The moving table of a ball screw stage, 100 a year, carries a 10 kg tool and 500 N of cutting force, and 3.1 kN along the travel if it jams. With x from the screw and y from mid-plate, its underside rests on four guide blocks (M4 on 26 x 26 mm, centres x ±49, y −37.5 and 23.5) and a nut bracket (M6 x ±25, y 9; 6 mm dowels x ±17, y 0, standing 4 mm proud), while the nut's flange just touches that plane from y 19 to 29. Tool lugs 10 mm wide lie under the left and right edges (M5 at x −81.5 and 98.5, y 0 and ±60), a sensor flag hangs from M4 at x 78, y ±10, and all heads must end flush on top.

The tool's rows are 180 mm apart, and 5 mm beyond each covers the lugs. That gives a plate 190 mm wide, centred 8.5 mm right of the screw, and 138 mm long. It is milled from 6061, faced on both sides so that it lies flat on the blocks, and anodised.

At 8 mm thick it can sink every head. The M6 screws have low heads, which leave 3.8 mm of plate under them. The M5 counterbores are 9 mm wide, which keeps 0.5 mm of wall at the edge, below its chamfer.

The dowels take the jam load. The left one has a reamed hole and the right one a slot that is long in x, so neither binds. A relief 1 mm deep, 40 x 14 mm, clears the nut's flange.

The plate also has a 113 x 10 mm notch in its rear edge, a spare pair of M6 holes and four M5 side holes.

The part in build123d (millimetres):

```python
"""Carriage plate."""

from build123d import *

CLEAR = {2: 2.2, 3: 3.4, 4: 4.5, 5: 5.5, 6: 6.6}
EDGE, SMALL_EDGE = 0.5, 0.3  # edge breaks and lead-ins
RAIL_X = 49
DOWEL_D = 4
REAM_STOCK, DOWEL_RUN_ON = 0.1, 1  # the drilled hole is so much narrower and deeper than the reamed one
SLOT_PLAY, SLOT_RUN = 0.04, 1  # a slot for the second dowel of a pair: so much wider than it, within 0.02, and its straight length
BLOCK_HOLES = 26
BLOCK_YS = (133.5, 194.5)
FLANGE_T = 10
BRACKET_SCREW_X = 25
BRACKET_Y = 180
THRUST_DOWEL_X, THRUST_DOWEL_Y = 17, 171  # two dowels take the thrust into the plate
THRUST_DOWEL_D = 6
THRUST_DOWEL_ROOM = 4.5
FLANGE_Y = 190
PLATE_W, PLATE_L, PLATE_T, PLATE_X, PLATE_Y = 190, 138, 8, 8.5, 171
NOTCH_LEFT, NOTCH_RIGHT, NOTCH_DEPTH, NOTCH_R = -52, 61, 10, 4.5
BLOCK_SCREWS = [(x + i * BLOCK_HOLES / 2, y - PLATE_Y + j * BLOCK_HOLES / 2) for x in (-RAIL_X, RAIL_X) for i in (-1, 1) for y in BLOCK_YS for j in (-1, 1)]
BLOCK_CBORE_D, BLOCK_CBORE = 8, 4.2
BRACKET_SCREWS = [(x, BRACKET_Y - PLATE_Y) for x in (-BRACKET_SCREW_X, BRACKET_SCREW_X)]
SPARE_HOLES = [(x, y - 17) for x, y in BRACKET_SCREWS]
BRACKET_CBORE_D, BRACKET_CBORE = 11, 4.2  # for low heads, which leave 3.8 of plate under them
PLATE_DOWELS = [(x, THRUST_DOWEL_Y - PLATE_Y) for x in (-THRUST_DOWEL_X, THRUST_DOWEL_X)]
LOAD_HOLES = [(PLATE_X + x, y) for x in (-90, 90) for y in (-60, 0, 60)]
LOAD_CBORE_D, LOAD_CBORE = 9, 5.5
SIDE_HOLES = [(-77, -47.5), (-77, -11), (69, -40), (69, 27)]  # M5
FLAG_SCREW_X, FLAG_SCREW_YS = 78, (-10, 10)
RELIEF_W, RELIEF_L, RELIEF_DEPTH, RELIEF_R = 40, 14, 1, 4.5  # over the nut's flange
RELIEF_Y = FLANGE_Y + FLANGE_T / 2 - PLATE_Y
DOWN = (Align.CENTER, Align.CENTER, Align.MAX)
PLATE_OUTLINE = [
    (PLATE_X - PLATE_W / 2, -PLATE_L / 2), (PLATE_X + PLATE_W / 2, -PLATE_L / 2), (PLATE_X + PLATE_W / 2, PLATE_L / 2), (NOTCH_RIGHT, PLATE_L / 2),
    (NOTCH_RIGHT, PLATE_L / 2 - NOTCH_DEPTH, NOTCH_R), (NOTCH_LEFT, PLATE_L / 2 - NOTCH_DEPTH, NOTCH_R), (NOTCH_LEFT, PLATE_L / 2), (PLATE_X - PLATE_W / 2, PLATE_L / 2)]


def drilled(d, depth, lead_in=0):
    Cylinder(d / 2, depth, align=DOWN, mode=Mode.SUBTRACT)
    if lead_in:
        Cone(d / 2, d / 2 + lead_in, lead_in, align=DOWN, mode=Mode.SUBTRACT)


def counterbored(m, through, d, depth):
    drilled(CLEAR[m], through)
    drilled(d, depth)


def dowel_hole(depth, d=DOWEL_D):
    drilled(d - REAM_STOCK, depth + DOWEL_RUN_ON)
    drilled(d, depth, EDGE)


def dowel_slot(depth, d=DOWEL_D):
    """A blind slot along X, with a lead-in: its dowel bears in Y only."""
    with BuildPart() as slot:
        with BuildSketch():
            SlotCenterToCenter(SLOT_RUN, d + SLOT_PLAY)
        extrude(amount=-depth)
        with BuildSketch():
            SlotCenterToCenter(SLOT_RUN, d + SLOT_PLAY + 2 * EDGE)
        extrude(amount=-EDGE, taper=45)
    add(slot.part, mode=Mode.SUBTRACT)


def end_edges(part, axis=Axis.Z):
    """The edges of a part's two end faces."""
    faces = part.faces().sort_by(axis)
    return faces[0].edges() + faces[-1].edges()


with BuildPart() as plate:
    with BuildSketch() as outline:
        Polygon(*[p[:2] for p in PLATE_OUTLINE], align=None)
        fillet(outline.vertices().group_by(Axis.Y)[1], NOTCH_R)
    extrude(amount=PLATE_T)
    chamfer(end_edges(plate), SMALL_EDGE)
    with BuildSketch():
        with Locations((0, RELIEF_Y)):
            RectangleRounded(RELIEF_W, RELIEF_L, RELIEF_R)
    extrude(amount=RELIEF_DEPTH, mode=Mode.SUBTRACT)
    left, right = (Location((x, y, 0), (180, 0, 0)) for x, y in PLATE_DOWELS)
    with Locations(left):
        dowel_hole(THRUST_DOWEL_ROOM, THRUST_DOWEL_D)
    with Locations(right):
        dowel_slot(THRUST_DOWEL_ROOM, THRUST_DOWEL_D)
    with Locations((0, 0, PLATE_T)):
        with Locations(BLOCK_SCREWS):
            counterbored(4, PLATE_T, BLOCK_CBORE_D, BLOCK_CBORE)
        with Locations(BRACKET_SCREWS + SPARE_HOLES):
            counterbored(6, PLATE_T, BRACKET_CBORE_D, BRACKET_CBORE)
        with Locations(LOAD_HOLES):
            counterbored(5, PLATE_T, LOAD_CBORE_D, LOAD_CBORE)
        with Locations(SIDE_HOLES):
            drilled(5, PLATE_T)
        with Locations([(FLAG_SCREW_X, y) for y in FLAG_SCREW_YS]):
            drilled(4, PLATE_T)

result = plate.part
```
